- Carries the inner ends of two brush halves, end to end on one axis, in the middle of a pool robot's nose.
- Datum: the fixing screw's axis where it meets the flat underside of the chassis, on the robot's centre plane. The screw is a 3.9 mm tapping screw, driven from below.
- Brush axis: 50.5 mm ahead, 26 mm up.
- Each half turns on a 15 x 24 x 5 ball bearing, whose inner face sits 3 mm from the centre plane. The brush bodies start at 4 mm.
- Chassis wall 3 mm ahead of the screw, curving at a radius of 44 mm into a hood whose underside is 72.5 mm up. The hood has a slot 3.4 mm wide, from 53 to 65 mm ahead.
- About 6 N sideways on each bearing, at 106 rpm.
- Grit and chlorinated water. 40,000 a year.

The gap between the brushes decides this part: only 8 mm separates them, and dirt there goes unswept. I use a 3 mm plate standing in the centre plane, with a journal on each side.

The bearing bore sets the journals, not the 6 N load. They are 15.1 mm across for a light press. A 17.6 mm shoulder touches only the inner ring. Both journals are cored out, which leaves them walls near 2.4 mm and avoids sinks.

One screw alone would let the plate swing. A tongue 11.6 mm long and 3 mm thick therefore enters the hood's slot, and a 10 mm wide foot takes the screw below. The plate's rear edge follows the hood's curve.

Acetal holds the journals' size in water. The tool parts in the plate's middle plane, so both journals draw straight out, and one pin slide forms the screw hole.

The model, in CadQuery:

```python
"""Brush support, in the robot's coordinates: y points ahead and z up. The brief's datum lies at (0, 121, 18)."""

import math
import cadquery as cq

BOSS_D = 8
CLEAR_D = 4.4
AXLE_Y, AXLE_Z = 142, 71  # the front wheels' axle; a ring gear on each wheel drives a brush's pinion
MODULE = 2.5
RING_TEETH = 44
PINION_TEETH = 12
BRUSH_ANGLE = -42.5
BRUSH_OFFSET = MODULE * (RING_TEETH - PINION_TEETH) / 2
BRUSH_Y = AXLE_Y + BRUSH_OFFSET * math.cos(math.radians(BRUSH_ANGLE))
BRUSH_Z = AXLE_Z + BRUSH_OFFSET * math.sin(math.radians(BRUSH_ANGLE))
BRUSH_X = 4
BEARING = (15, 24, 5)  # 6802
FLOOR_Z = 18
HOOD_Z = 90.5
SUPPORT_SCREW = (0, 121)


def slope(length, angle):
    """How far a drafted face leans over a length."""
    return abs(length) * math.tan(math.radians(angle))


axis, (_, screw_y) = (BRUSH_Y, BRUSH_Z), SUPPORT_SCREW
back = screw_y + BOSS_D / 2 + 0.1
# corners (y, z, radius)
outline = [(back, FLOOR_Z - 2.5, 0), (150, FLOOR_Z - 2.5, 20), (BRUSH_Y + 19, BRUSH_Z - 14, 14), (190, HOOD_Z - 0.1, 0), (185.8, HOOD_Z - 0.1, 0),
           (185.8, HOOD_Z + 5, 1), (174.2, HOOD_Z + 5, 1), (174.2, HOOD_Z - 0.3, 0), (back, HOOD_Z - 0.3, 44)]

support = cq.Workplane("YZ").polyline([(y, z) for y, z, _ in outline]).close().extrude(1.5, both=True)
for y, z, r in outline:
    if r:
        support = support.edges(cq.selectors.NearestToPointSelector((0, y, z))).fillet(r)

# shoulders and seats for the bearings on both sides
brush = cq.Workplane("YZ", origin=(0, *axis))
support = support.union(brush.circle(17.6 / 2).extrude(BRUSH_X - 1, both=True))
support = support.union(brush.circle((BEARING[0] + 0.1) / 2).extrude(BRUSH_X + BEARING[2] - 1, both=True))

# drafted pockets in the seats
depth = 10 - 1.2
pocket = cq.Workplane(
    obj=cq.Solid.makeCone(10.4 / 2, 10.4 / 2 - slope(depth, 1), depth, cq.Vector(10, *axis), cq.Vector(-1, 0, 0))
)
support = support.cut(pocket).cut(pocket.mirror("YZ"))

# foot with its screw hole
foot = (
    cq.Workplane("XY", origin=(0, (screw_y + back) / 2, FLOOR_Z - 2.5))
    .rect(10, back - screw_y + 10)
    .extrude(2.5)
    .edges("|Z")
    .fillet(2)
)
screw = cq.Workplane("XY", origin=(*SUPPORT_SCREW, FLOOR_Z - 3)).circle(CLEAR_D / 2).extrude(3)

result = support.union(foot).cut(screw)
```
